This part is the battery bay under a toy quadcopter's hull, 200,000 a year. Dimensions in mm, from the craft's centre at floor level, nose toward −y.

- Hull: underside at z 15.6. Between y −13 and 19.4 its sides stand back to x ±16.9, and the bay closes the flanks up to the shell at z 21.
- Fixing points: 1.4 x 5 screws from below at (±15.7, −25.3) and (±16.2, 25.3).
- Battery: 20 g, 27.6 wide, z 5.2 to 15.5, front at y −17, pushed in from the rear. Its lower edges have 1.7 bevels. Two notches 0.85 deep lie under it at x ±4, y −12. It must click in, pull out with about 8 N, and refuse to enter upside down.
- Plug: 5.2 x 5.5 x 3.2 with side ribs, at x 8.3, underside z 8.05, facing the battery.
- Downward camera: 5 x 5 x 3, lens 3 across, at (−5, −21.9).
- Screwdriver access from below at (±12.6, 19.5) with the battery out.
- A camera pod ahead swings back to y −27.9.

Guiding, latching and keying the battery are all done by shapes of one ABS moulding, so the bay needs no spring or clip.

Three pairs of ribs guide the case with about 0.2 mm a side. Gussets at their feet follow the battery's bevels; an upside-down case brings its square edges against them and stops at the mouth.

The latch is a tongue of the 1.1 mm floor, 10 wide, freed by a slot. Its two teeth are 0.85 high and 11 from the root. The case bends it by 0.75: 3 x 1.1 x 0.75 / (2 x 11²) = 1% strain, which ABS stands again and again. The flank that holds the battery is steep at 50°; the entry flank is 27°.

Push and pull on the plug go into a cradle whose slots take its ribs. Two ribs stop the case at the front.

The floor ends at y 18, which leaves the two rear screws open to a driver. The sides rise to fill the hull's flanks.

The part in build123d (millimetres):

```python
"""Belly."""

import functools
from math import radians, tan
from build123d import *

WALL = 1.1
DRAFT = 1
SHUT_DRAFT = 3
PLAY = 0.1
CLEAR = 1.6
BELLY_Z = 4
HULL_Z = 15.6
SEAM_Z = 21
SIDE, SHELL_WALL = 18.3, 1.2
BAY_FRONT = -27.5
BAY_REAR = 23.3
FLANK = (-13, 14.7, 19.4)  # y at which the belly's raised side begins, starts to fall, and ends
TOWERS = [(12.6, -31), (12.6, 19.5)]
TOWER_BORE = 3
BELLY_DRAFT, BELLY_ROUND, BELLY_CHAMFER = 3.5, 3.2, 6.8
BELLY_SCREWS, BELLY_LUG_T = [(15.7, -25.3), (16.2, 25.3)], 1.3
BAY_MOUTH = TOWERS[1][1] - TOWER_BORE / 2  # the floor ends short of the rear cover's screws
GUIDE_RIBS_Y = (-12, 3, BAY_MOUTH - 0.7)
CASE_W, CASE_FRONT, CASE_REAR, CASE_WALL = 27.6, -17, 39.5, 1.05
CASE_Z = BELLY_Z + WALL + PLAY
CASE_FLOOR_Z = CASE_Z + CASE_WALL
CASE_BEVEL = 1.7  # on both lower edges: the battery enters one way up only
LATCH_W, LATCH_ROOT, LATCH_Y, LATCH_H, LATCH_RAMPS = 10, -1, -12, 0.85, (50, 27)  # about 3.5 N on the catch, at 1% of strain; about 8 N pull the battery out
CATCH_X = (3, LATCH_W / 2)
TAIL_ROOM = 1
PLUG_X = 8.3
PLUG = (5.2, 5.5, 3.2)
PLUG_RIB = (0.5, 1.2)
PLUG_RIB_AT = 3
DOWN_CAMERA, DOWN_CAMERA_Z, DOWN_HEAD, DOWN_LENS_D = (-5, -21.9), 5.7, (5, 5, 3), 3
BOARD_T = 0.8
PROTECTION_Z = CASE_FLOOR_Z + TAIL_ROOM
FAR = 200  # a cutter's reach


def both(points):
    """Points of the +x half, and their mirror images."""
    return [(side * x, y) for x, y in points for side in (1, -1)]


def outline(front, points, rear):
    """A symmetric plan through the points of its +x half; its ends cross the centre line at y = front and y = rear."""
    with BuildSketch() as plan:
        with BuildLine():
            Polyline(points)
            Polyline([(-x, y) for x, y in points])
            for (x, y), tip in ((points[0], front), (points[-1], rear)):
                if tip == y:
                    Line((-x, y), (x, y))
                else:
                    ThreePointArc((-x, y), (0, tip), (x, y))
        make_face()
    return plan.sketch


def inset(sketch, by):
    with BuildSketch() as plan:
        add(sketch)
        if by:
            offset(amount=-by, kind=Kind.INTERSECTION)
    return plan.sketch


def prism(sketch, z0, z1, draft=DRAFT, wall=0):
    """The sketch, less a wall all round, at z0; drawn up or down to z1, and narrowing on the way."""
    with BuildPart() as solid:
        with BuildSketch(Plane.XY.offset(z0)):
            add(inset(sketch, wall))
        if draft:
            with BuildSketch(Plane.XY.offset(z1)):
                add(inset(sketch, wall + abs(z1 - z0) * tan(radians(draft))))
            loft(ruled=True)
        else:
            extrude(amount=z1 - z0)
    return solid.part


def flared(sketch, z0, z1, draft):
    """The sketch at z0, widening on its way to z1."""
    return prism(sketch, z1, z0, draft, -abs(z1 - z0) * tan(radians(draft)))


def box(x0, x1, y0, y1, z0, z1):
    return Solid.make_box(abs(x1 - x0), abs(y1 - y0), abs(z1 - z0), Plane((min(x0, x1), min(y0, y1), min(z0, z1))))


def rib(x0, x1, y0, y1, z0, z1):
    """A block with draft, rooted at z0."""
    lean = abs(z1 - z0) * tan(radians(DRAFT / 2 + 0.1))
    with BuildPart() as solid:
        for z, less in ((z0, 0), (z1, 2 * lean)):
            with BuildSketch(Plane(((x0 + x1) / 2, (y0 + y1) / 2, z))):
                Rectangle(abs(x1 - x0) - less, abs(y1 - y0) - less)
        loft(ruled=True)
    return solid.part


def post(d, z0, z1, draft=DRAFT):
    """A round boss or hole on the z axis, d across at z1 and wider toward its root at z0."""
    at = Plane((0, 0, z0), z_dir=(0, 0, z1 - z0))
    if not draft:
        return Solid.make_cylinder(d / 2, abs(z1 - z0), at)
    return Solid.make_cone(d / 2 + abs(z1 - z0) * tan(radians(draft)), d / 2, abs(z1 - z0), at)


def pin(d, z0, z1):
    return post(d, z0, z1, 0)


def side_view(points, x0=-FAR, x1=FAR):
    """A polygon of (y, z), drawn from x0 to x1."""
    with BuildPart() as solid:
        with BuildSketch(Plane.YZ.offset(x0)):
            Polygon(points, align=None)
        extrude(amount=x1 - x0, dir=(1, 0, 0))
    return solid.part


def pair(shape):
    return [shape, shape.mirror(Plane.YZ)]


def belly_body(wall=0):
    plan = outline(BAY_FRONT, [(SIDE - BELLY_CHAMFER, BAY_FRONT), (SIDE, BAY_FRONT + BELLY_CHAMFER), (SIDE, BAY_REAR)], BAY_REAR)
    with BuildPart() as solid:
        add(prism(plan, SEAM_Z, BELLY_Z + wall, BELLY_DRAFT, wall))
        fillet([e for e in solid.edges() if e.center().Z < SEAM_Z - 1], BELLY_ROUND - wall)
    return solid.part


def flank_view(x0, x1):
    return side_view([(FLANK[0], HULL_Z), (FLANK[2], HULL_Z), (FLANK[1], SEAM_Z - PLAY), (FLANK[0] + 3 * PLAY, SEAM_Z - PLAY)], x0, x1)


def battery_way():
    """The bay's mouth widens upward from the floor"""
    floor = BELLY_Z + WALL
    with BuildSketch() as plan:
        Rectangle(CASE_W + 4 * PLAY, CASE_REAR, align=(Align.CENTER, Align.MIN))
    return flared(plan.sketch, floor, SEAM_Z, SHUT_DRAFT)


def case_bevels(leg, y0=-FAR, y1=FAR):
    """All that lies outside the bevels on the battery's lower edges; leg is measured from the edge of its outline."""
    x, reach = CASE_W / 2 - leg, 5
    with BuildPart() as wedge:
        with BuildSketch(Plane.XZ.offset(-y0)):
            Polygon((x - 0.5, CASE_Z - 0.5), (x + reach, CASE_Z - 0.5), (x + reach, CASE_Z + reach), align=None)
        extrude(amount=y1 - y0, dir=(0, 1, 0))
    return pair(wedge.part)


def latch_view(top, slack=0):
    """The catch's two teeth, or with slack the notches for them; the steep flank, toward the nose, holds the battery in."""
    low, (steep, easy) = BELLY_Z + WALL, [tan(radians(ramp)) for ramp in LATCH_RAMPS]
    front, rear = LATCH_Y - 0.3 - LATCH_H / steep, LATCH_Y + 0.3 + LATCH_H / easy + slack
    return pair(side_view([(front, low), (rear, low), (rear - (top - low) / easy, top), (front + (top - low) / steep, top)], CATCH_X[0] - slack, CATCH_X[1] + slack))


def plug_plan():
    """The plug's housing with its two grip ribs; the mating face is y = 0."""
    with BuildSketch() as plan:
        Rectangle(*PLUG[:2], align=(Align.CENTER, Align.MAX))
        with Locations((0, -PLUG_RIB_AT)):
            Rectangle(PLUG[0] + 2 * PLUG_RIB[0], PLUG_RIB[1])
    return plan.sketch


@functools.cache
def make_belly():
    floor, guide = BELLY_Z + WALL, CASE_W / 2 + PLAY
    plug_z, plug_face = PROTECTION_Z + BOARD_T, CASE_FRONT - PLAY
    with BuildPart() as above:
        add(box(-FAR, FAR, -FAR, FAR, HULL_Z, FAR))
        add(flank_view(-FAR, FAR), mode=Mode.SUBTRACT)
    with BuildPart() as room:
        add([belly_body(WALL), battery_way()])
        add(box(-CASE_W / 2 - 2 * PLAY, CASE_W / 2 + 2 * PLAY, BAY_MOUTH, CASE_REAR, 0, floor))
        # Ribs guide the battery; their gussets, from the mouth on, pass only its bevelled underside
        for y in GUIDE_RIBS_Y:
            add(pair(rib(guide - 0.03, SIDE, y - SHELL_WALL / 2, y + SHELL_WALL / 2, BELLY_Z, HULL_Z - 1)), mode=Mode.SUBTRACT)
            add(case_bevels(CASE_BEVEL - 2 * PLAY, y - WALL / 2 + PLAY / 2, y + WALL / 2 - PLAY / 2), mode=Mode.SUBTRACT)
    with BuildPart() as belly:
        add(belly_body())
        add(above.part, mode=Mode.SUBTRACT)
        # Screw lugs
        for x, y in BELLY_SCREWS:
            with BuildSketch(Plane.XY.offset(HULL_Z)):
                with Locations(*[Location((s * (x - 0.7 * (y < 0)), y - 1.5 * y / abs(y)), 90 + s * 25 * (y < 0)) for s in (1, -1)]):
                    SlotCenterToCenter(3, 4)
            extrude(amount=-BELLY_LUG_T)
        add(room.part, mode=Mode.SUBTRACT)
        with Locations(both(BELLY_SCREWS)):
            add(pin(CLEAR, HULL_Z - BELLY_LUG_T, HULL_Z), mode=Mode.SUBTRACT)
        # Ribs that stop the battery at the front
        add([rib(x, x + WALL, CASE_FRONT - 2, CASE_FRONT + 0.02, floor, floor + 3) for x in (-2.4, 1.8)])
        # The latch: a tongue of the floor with a ramped catch
        with BuildSketch(Plane.XY.offset(BELLY_Z)):
            with Locations((0, LATCH_ROOT)):
                Rectangle(LATCH_W + 2, LATCH_ROOT - LATCH_Y + 2.5, align=(Align.CENTER, Align.MAX))
                Rectangle(LATCH_W, LATCH_ROOT - LATCH_Y + 1.5, align=(Align.CENTER, Align.MAX), mode=Mode.SUBTRACT)
        extrude(amount=WALL, mode=Mode.SUBTRACT)
        add(latch_view(floor + LATCH_H))
        # The plug's cradle, whose slots take its ribs and with them the push and pull of the battery; the downward camera's pocket
        for s in (1, -1):
            add(rib(PLUG_X + s * 1.6, PLUG_X + s * (PLUG[0] / 2 + PLUG_RIB[0] + 1), plug_face - PLUG[1] + 0.5, plug_face - 0.5, floor, plug_z + PLUG[2] - 0.6))
        with BuildSketch(Plane.XY.offset(plug_z)):
            with Locations((PLUG_X, plug_face)):
                add(inset(plug_plan(), -0.03))
        extrude(amount=PLUG[2], mode=Mode.SUBTRACT)
        with Locations(DOWN_CAMERA):
            half = DOWN_HEAD[0] / 2 + 0.05
            add(box(-half, half, -half, half, floor, DOWN_CAMERA_Z))
            add(pair(box(half, half + 1, -half, half, floor, floor + 2.5)))
            add(pin(DOWN_LENS_D + 2 * PLAY, BELLY_Z - 1, DOWN_CAMERA_Z), mode=Mode.SUBTRACT)
    return belly.part


result = make_belly()
```
